- Forms the air chamber of a two-rotor lobe blower and ties its ends together.
- Datum: middle of the chamber, Z along the shafts, X across, Y up.
- Rotors turn about X = ±62.5. Tip circle 194.16 mm, opposite tips 180° apart. The chamber must be 162 mm long.
- Ports: 2 1/2-8 NPT on the Y axis, top and bottom.
- A head plate closes each end. Seen from outside each end, its M10 screws are at (±165.7, ±46), (±104.8, 104.8) and (±24, 113), and its 8 mm dowels at (128.9, -91.4) and (-128.9, 91.4), 12 mm deep.
- M10 foot screws enter each end at X = ±59 and ±87, Y = -112.
- Pressure 0.98 bar; 5.2 kN pushes each head plate outward.
- Rotors run up to 50 K hotter than the casing and must never touch it.
- 600 a year.

The bores must stay true round a hot rotor, so I choose grey iron, sand cast over a core and bored right through.

Each bore has a radius of 97.3 mm, 0.22 mm clear of the tips. A rotor 50 K hotter grows 0.05 mm. Flats at Y = ±95 join the bores and leave 205° of sealing arc, more than the 180° between tips.

The wall is 13.7 mm in the pockets. At 0.98 bar, casting and stiffness set it, not strength. Three pockets round each end take out about 5 kg and leave two ribs. The end flanges are 34 mm thick and hold 18 mm deep threads. At the ports the metal is 30 mm thick, enough for nine turns of pipe thread.

Four through holes of 8.5 mm take long screws that hold the casing while it is bored.

The model, in FreeCAD:

```python
"""Casing."""

import FreeCAD as App
import Part
from FreeCAD import Vector
from math import cos, degrees, hypot, radians, sin, sqrt, tan

MODULE, TEETH = 2.5, 50  # of the equal gears that time the rotors; they set the distance between the rotors' axes
CENTRES = MODULE * TEETH
PITCH_R = CENTRES / 2
FILLET = 3
ROUND = 2
LENGTH, RIM_R, WALL_R = 162, 125, 111
HALF = LENGTH / 2
BORE_R, BORE_FLAT = 97.3, 95  # each bore seals the lobe tips over 205 degrees
POCKETS, POCKET_ARC, RIB_DRAFT = [(-33, 28), (0, 22), (33, 28)], 183, 9
PORT_D, PORT_PITCH, PORT_TAPER = 72.7, 25.4 / 8, 1 / 16  # 2 1/2-8 NPT (ASME B1.20.1), at the face
PORT_THREAD, PORT_FLAT, PORT_TURNS = 0.8 * PORT_PITCH, 0.12, 10
TOOLING_D, TOOLING_X, TOOLING_Y = 8.5, 46, 106  # long screws hold the casing here while it is bored
RIM_SCREW_R = 113
RIM_SCREW_ANGLES = (-24, 24, 68)
TOP_SCREW_X = 24
DOWEL_ANGLE = 54
FOOT_X = 73
FOOT_SCREW_Y = 112
FOOT_SCREW_PITCH = 28
RIM_THREAD = (10, 18)
PITCH = {6: 1, 8: 1.25, 10: 1.5}
DOWEL_D = 8
DOWEL_DEPTH = 12


def round_ends(r, *angles):
    """Points at these angles on both round ends of an oval."""
    return [(side * (PITCH_R + r * cos(radians(a))), r * sin(radians(a))) for side in (1, -1) for a in angles]


RIM_HOLES = round_ends(RIM_SCREW_R, *RIM_SCREW_ANGLES) + [(x * TOP_SCREW_X, RIM_SCREW_R) for x in (-1, 1)]
RIM_DOWELS = round_ends(RIM_SCREW_R, DOWEL_ANGLE, -DOWEL_ANGLE)[1:3]
FOOT_HOLES = [(x + way * FOOT_SCREW_PITCH / 2, -FOOT_SCREW_Y) for x in (-FOOT_X, FOOT_X) for way in (-1, 1)]
TOOLING_HOLES = [(x * TOOLING_X, y * TOOLING_Y) for x in (-1, 1) for y in (-1, 1)]


def tap_drill(d, depth):
    """Diameter and depth of the drilled hole under a thread."""
    return round(d - PITCH[d], 1), depth + 2 * PITCH[d]


def on_rim(p):
    """Whether a point lies on the oval outside of the casing."""
    return abs(hypot(max(abs(p.x) - PITCH_R, 0), p.y) - RIM_R) < 0.01


def oval(r, flat, length):
    """A solid with round ends about both shafts, and flats at this distance above and below them."""
    x, z = PITCH_R - sqrt(r**2 - flat**2), -length / 2
    a, b, c, d = Vector(x, -flat, z), Vector(x, flat, z), Vector(-x, flat, z), Vector(-x, -flat, z)
    outline = [
        Part.Arc(a, Vector(PITCH_R + r, 0, z), b).toShape(),
        Part.LineSegment(b, c).toShape(),
        Part.Arc(c, Vector(-PITCH_R - r, 0, z), d).toShape(),
        Part.LineSegment(d, a).toShape(),
    ]
    return Part.Face(Part.Wire(outline)).extrude(Vector(0, 0, length))


def casing_casting(length):
    """The outside of the casing: three pockets round each end leave two ribs between the flanges."""
    depth, over = RIM_R - WALL_R, 2 * FILLET
    slope = tan(radians(RIB_DRAFT))
    pockets = []
    for z, width in POCKETS:
        floor, mouth = width / 2 - depth * slope, width / 2 + over * slope
        corners = [
            Vector(WALL_R, 0, z - floor),
            Vector(RIM_R + over, 0, z - mouth),
            Vector(RIM_R + over, 0, z + mouth),
            Vector(WALL_R, 0, z + floor),
        ]
        profile = Part.Face(Part.makePolygon(corners + corners[:1]))
        pocket = profile.revolve(Vector(0, 0, 0), Vector(0, 0, 1), POCKET_ARC)
        pocket = pocket.makeFillet(FILLET, pocket.Edges)
        pocket.rotate(Vector(0, 0, 0), Vector(0, 0, 1), -POCKET_ARC / 2)
        pocket.translate(Vector(PITCH_R, 0, 0))
        pockets += [pocket, pocket.rotated(Vector(0, 0, 0), Vector(0, 0, 1), 180)]
    casting = oval(RIM_R, RIM_R, length).cut(pockets)
    # the mouths of the pockets, without the end faces and the lines where the flats meet the round ends
    mouths = [
        e
        for e in casting.Edges
        if all(on_rim(v.Point) for v in e.Vertexes)
        and abs(e.CenterOfMass.z) < length / 2 - 1
        and abs(abs(e.CenterOfMass.x) - PITCH_R) > 0.01
    ]
    return casting.makeFillet(ROUND, mouths)


def port_groove(turn):
    """One turn of the pipe thread, counted from the face down its taper."""
    r, z, deep = (PORT_D - turn * PORT_PITCH * PORT_TAPER) / 2, RIM_R - turn * PORT_PITCH, PORT_THREAD + 0.05
    slant = PORT_PITCH / cos(PORT_TAPER / 2)  # the helix is measured along the cone, so the turns overlap a little
    helix = Part.makeHelix(PORT_PITCH, slant, r, degrees(PORT_TAPER / 2))
    helix.translate(Vector(0, 0, z))
    narrow = PORT_FLAT / 2
    wide = narrow + deep * tan(radians(30))
    corners = [
        Vector(r, 0, z - narrow),
        Vector(r, 0, z + narrow),
        Vector(r - deep, 0, z + wide),
        Vector(r - deep, 0, z - wide),
    ]
    profile = Part.makePolygon(corners + corners[:1])
    return helix.makePipeShell([profile], True, True)


grooves = [port_groove(turn) for turn in range(PORT_TURNS + 1)]
casing = casing_casting(LENGTH).cut(oval(BORE_R, BORE_FLAT, LENGTH))

port = Part.makeCone((PORT_D - PORT_TAPER * RIM_R) / 2 - PORT_THREAD, PORT_D / 2 - PORT_THREAD, RIM_R)
for angle in (90, -90):
    for tool in [port] + grooves:
        casing = casing.cut(tool.rotated(Vector(0, 0, 0), Vector(1, 0, 0), angle))

casing = casing.cut([Part.makeCylinder(TOOLING_D / 2, LENGTH, Vector(x, y, -HALF)) for x, y in TOOLING_HOLES])

thread_d, thread_depth = RIM_THREAD
core, deep = tap_drill(thread_d, thread_depth)
for end in (1, -1):
    inward = Vector(0, 0, -end)
    screws = [Vector(x, y, end * HALF) for x, y in RIM_HOLES + FOOT_HOLES]
    # the dowels of the two ends mirror each other
    dowels = [Vector(end * x, y, end * HALF) for x, y in RIM_DOWELS]
    casing = casing.cut([Part.makeCylinder(thread_d / 2, thread_depth, p, inward) for p in screws])
    casing = casing.cut([Part.makeCylinder(core / 2, deep, p, inward) for p in screws])
    casing = casing.cut([Part.makeCylinder(DOWEL_D / 2, DOWEL_DEPTH, p, inward) for p in dowels])

result = casing
Part.show(result)
```
